One fitting, used three times per robot: as the foot of a mast on a steel deck and, turned over, as the carrier of two goods trays. That makes 3,000 a year.

Measure from the face that meets deck or tray. The mast is a painted tube, 44.5 mm outside, with a hole for an M6 cross bolt at 30 mm. Deck and trays have four M5 screws on a 90 mm circle, at 45° to the bolt; they enter from the face by 7 mm. At the foot a cable with a 5 × 7 mm plug leaves sideways through the mast's notch, square to the bolt and centred at 11 mm. Foot and lower carrier point at each other with their faces 81 mm apart.

The foot sees 21 N m when someone pushes the screen; a tray gives 5 N m. The mast must not rattle. Spilt drinks reach it.

At 3,000 a year one die pays for all three uses, so every collar carries every hole, including the 10 mm cable hole that only the foot needs. The material is aluminium A380, powder-coated against spills.

It is 40 mm long, so two fit between the faces with 1 mm to spare. The flange is 106 mm across and 4 mm thick. At the four screws, bosses bring it to 9 mm, so the full 7 mm of each screw finds thread. They stand 64 mm apart across the flange, so 21 N m pulls each of two screws with about 165 N.

The bore is cored, then machined to 44.85 mm so that it slides over the paint. The cross bolt fixes height and angle. An M6 set screw at the same height, square to the bolt, takes up the play that would rattle. Both have flat pads on the hub; its wall is about 4 mm thick.

The part in CadQuery (millimetres):

```python
"""Mast collar."""

import math
import cadquery as cq

DRAFT = 1  # degrees
LEAD_IN = 0.8  # chamfer at the mouth of a bore
CLEAR = {2: 2.4, 3: 3.4, 4: 4.5, 5: 5.5, 6: 6.6}  # clearance holes, by thread
MAST_D = 44.45
COLLAR_D, COLLAR_T, COLLAR_L, COLLAR_HUB, COLLAR_BORE = 106, 4, 40, 53, 44.85  # it slides over the painted tube, and a set screw takes up the play
COLLAR_PCD, COLLAR_BOSS, COLLAR_BOSS_H = 90, 12, 9
COLLAR_BOLT_Z = 30
COLLAR_LEAD_Z = 11
COLLAR_PAD = 28
COLLAR_SET_PAD = 31
LEAD_HOLE = 10


def tan(degrees):
    return math.tan(math.radians(degrees))


def turned(steps):
    """A round piece about z, from the (diameter, z) corners of its half section."""
    return (
        cq.Workplane("XZ")
        .polyline([(d / 2, z) for d, z in steps])
        .close()
        .revolve(360, (0, 0, 0), (0, 1, 0))
    )


def collar_pad(turn, pad):
    """A drafted pad on the side of the hub, pad from the axis at the height of the bolt."""
    x0, x1 = MAST_D / 2 - 2, pad + COLLAR_BOLT_Z * tan(DRAFT)
    section = cq.Sketch().rect(x1 - x0, 13).vertices().fillet(1.5)
    return (
        cq.Workplane("XY")
        .placeSketch(section)
        .extrude(COLLAR_L, taper=DRAFT)
        .translate(((x0 + x1) / 2, 0, 0))
        .rotate((0, 0, 0), (0, 0, 1), turn)
    )


def collar_casting():
    """The mast's foot and, turned over, the carrier of each tray, without its holes. z = 0 is the flange's face."""
    collar = turned([
        (COLLAR_BORE - 4, 0),
        (COLLAR_D, 0),
        (COLLAR_D - 0.4, COLLAR_T),
        (COLLAR_HUB + 1.4, COLLAR_T),
        (COLLAR_HUB, COLLAR_L),
        (COLLAR_BORE - 4, COLLAR_L),
    ])
    collar = collar.edges(cq.selectors.RadiusNthSelector(2)).fillet(1.5)  # root of the hub
    collar = collar.edges(cq.selectors.RadiusNthSelector(-2)).fillet(1)  # rim of the flange
    bosses = (
        cq.Workplane("XY")
        .polarArray(COLLAR_PCD / 2, 45, 360, 4)
        .circle(COLLAR_BOSS / 2 + COLLAR_BOSS_H * tan(3))
        .extrude(COLLAR_BOSS_H, taper=3)
    )
    collar = collar.union(bosses)
    for turn, pad in ((0, COLLAR_PAD), (180, COLLAR_PAD), (270, COLLAR_SET_PAD)):  # pads for the cross bolt and the set screw
        collar = collar.union(collar_pad(turn, pad))
    return collar


bore = turned([
    (0, 0),
    (COLLAR_BORE + 2 * LEAD_IN, 0),
    (COLLAR_BORE, LEAD_IN),
    (COLLAR_BORE, COLLAR_L - LEAD_IN),
    (COLLAR_BORE + 2 * LEAD_IN, COLLAR_L),
    (0, COLLAR_L),
])
screws = (
    cq.Workplane("XY")
    .polarArray(COLLAR_PCD / 2, 45, 360, 4)
    .circle(2.5)  # M5
    .extrude(COLLAR_BOSS_H)
)
cross_bolt = (
    cq.Workplane("YZ", origin=(0, 0, COLLAR_BOLT_Z))
    .circle(CLEAR[6] / 2)
    .extrude(COLLAR_D / 2, both=True)
)
set_screw = (
    cq.Workplane("XZ", origin=(0, 0, COLLAR_BOLT_Z))
    .circle(3)  # M6
    .extrude(COLLAR_D)
)
lead_hole = (
    cq.Workplane("XZ", origin=(0, 0, COLLAR_LEAD_Z))
    .circle(LEAD_HOLE / 2)
    .extrude(-COLLAR_D)
)

result = (
    collar_casting()
    .cut(bore)
    .cut(screws)
    .cut(cross_bolt)
    .cut(set_screw)
    .cut(lead_hole)
)
```
